A small roller sits in the castor at each end of a pool robot. Normally the two side wheels carry the machine and the rollers hang just clear of the floor, by 0.3 to 1 mm. When the robot rocks, one of them touches and rolls, at up to 170 rpm.

From the roller's axis: the floor plane is 14.4 mm below, the fork's plate is 15.1 mm above, and the fork's cheeks stand 6.3 mm to either side. The axle is a stainless pin, 3 x 22 mm, grooved in the middle. Its ends turn in the fork, so the roller has to grip it.

The floor is a soft pool liner that must not be cut or marked, also with the castor turned 8°. Out of the water the roller may carry the whole robot, 30 N. Volume is 100,000 a year.

With a radius of 13.8 mm the roller hangs 0.6 mm above the floor, in the middle of the range, and clears the plate by 1.3 mm.

The tread is 11 mm wide and strongly crowned: it falls away by 3 mm toward each side, a curve of about 6.5 mm radius. A roller set at an angle therefore never meets the liner with an edge.

It is moulded in acetal, which is tough, doesn't rust and holds a pressed pin. The 2.96 mm bore grips the pin's grooved middle. The hub is 12 mm long, so its ends guide the roller between the cheeks with 0.3 mm of play on each side.

A solid disc this thick would sink and cool slowly. So a hollow rim stands on six spokes, 1.3 mm thick. Under the crown the rim is still 3.9 mm thick, three times a spoke, so it cools last and may sink a little or hold voids. The range above the floor leaves 0.4 mm of radius for that. The mould parts along the middle of the tread, and the spokes and the rim's inside taper from there both ways, so no slide is needed. But the parting line then runs just where the roller touches the liner, and flash there could mark it. The rollers must be tumbled after moulding until no ridge can be felt on the tread.

The part in build123d (millimetres):

```python
"""Roller, drawn lying on its side: its axis is z, upright here but level in the castor, and the origin is its middle."""

import math
from build123d import *

DRAFT = 0.6
PLAY = 0.3  # between mouldings that pass each other
ROLLER_R = 13.8
ROLLER_W = 11
ROLLER_BORE_R = 9.9
SPOKES = 6
FORK_GAP = 12.6
PIN_D = 3
PIN_GRIP = PIN_D - 0.04


def turned(*angles):
    """Places about the upright axis."""
    return Locations(*[Rot(0, 0, angle) for angle in angles])


def evenly(count, first=0):
    return [first + 360 * k / count for k in range(count)]


class Post(BasePartObject):
    """A round boss or core pin, d across at z0, which narrows by the draft toward z1."""

    def __init__(self, d, z0, z1, draft=DRAFT, mode=Mode.ADD):
        plane, length = Plane((0, 0, z0), x_dir=(1, 0, 0), z_dir=(0, 0, z1 - z0)), abs(z1 - z0)
        tip = d / 2 - length * math.tan(math.radians(draft))
        super().__init__(Solid.make_cone(d / 2, tip, length, plane) if draft else Solid.make_cylinder(d / 2, length, plane), mode=mode)


class Block(BasePartObject):
    """A rib, pad or pocket that spans xs and ys at z0 and narrows by the draft toward z1."""

    def __init__(self, xs, ys, z0, z1, draft=DRAFT, mode=Mode.ADD):
        lean = abs(z1 - z0) * math.tan(math.radians(draft))
        rims = [Wire.make_polygon([(xs[0] + e, ys[0] + e, z), (xs[1] - e, ys[0] + e, z), (xs[1] - e, ys[1] - e, z), (xs[0] + e, ys[1] - e, z)]) for z, e in ((z0, 0), (z1, lean))]
        sides = [Face(Wire.make_polygon([a @ 0, a @ 1, b @ 1, b @ 0])) for a, b in zip(rims[0].order_edges(), rims[1].order_edges())]
        super().__init__(Solid(Shell([*map(Face, rims), *sides])).fix(), mode=mode)


def span(width, middle=0):
    return middle - width / 2, middle + width / 2


half = ROLLER_W / 2
with BuildPart() as roller:
    with BuildSketch(Plane.XZ) as rim:
        with BuildLine():
            Polyline((ROLLER_BORE_R + 0.9, half), (ROLLER_BORE_R + 0.1, half), (ROLLER_BORE_R, 0), (ROLLER_BORE_R + 0.1, -half), (ROLLER_BORE_R + 0.9, -half))
            ThreePointArc((ROLLER_BORE_R + 0.9, -half), (ROLLER_R, 0), (ROLLER_BORE_R + 0.9, half))
        make_face()
    revolve(axis=Axis.Z)
    for side in (-1, 1):
        Post(7, 0, side * (FORK_GAP / 2 - PLAY))
        with turned(*evenly(SPOKES)):
            Block((3, ROLLER_BORE_R + 1), span(1.3), 0, side * (half - 1))
    Cylinder(PIN_GRIP / 2, FORK_GAP, mode=Mode.SUBTRACT)

result = roller.part
```
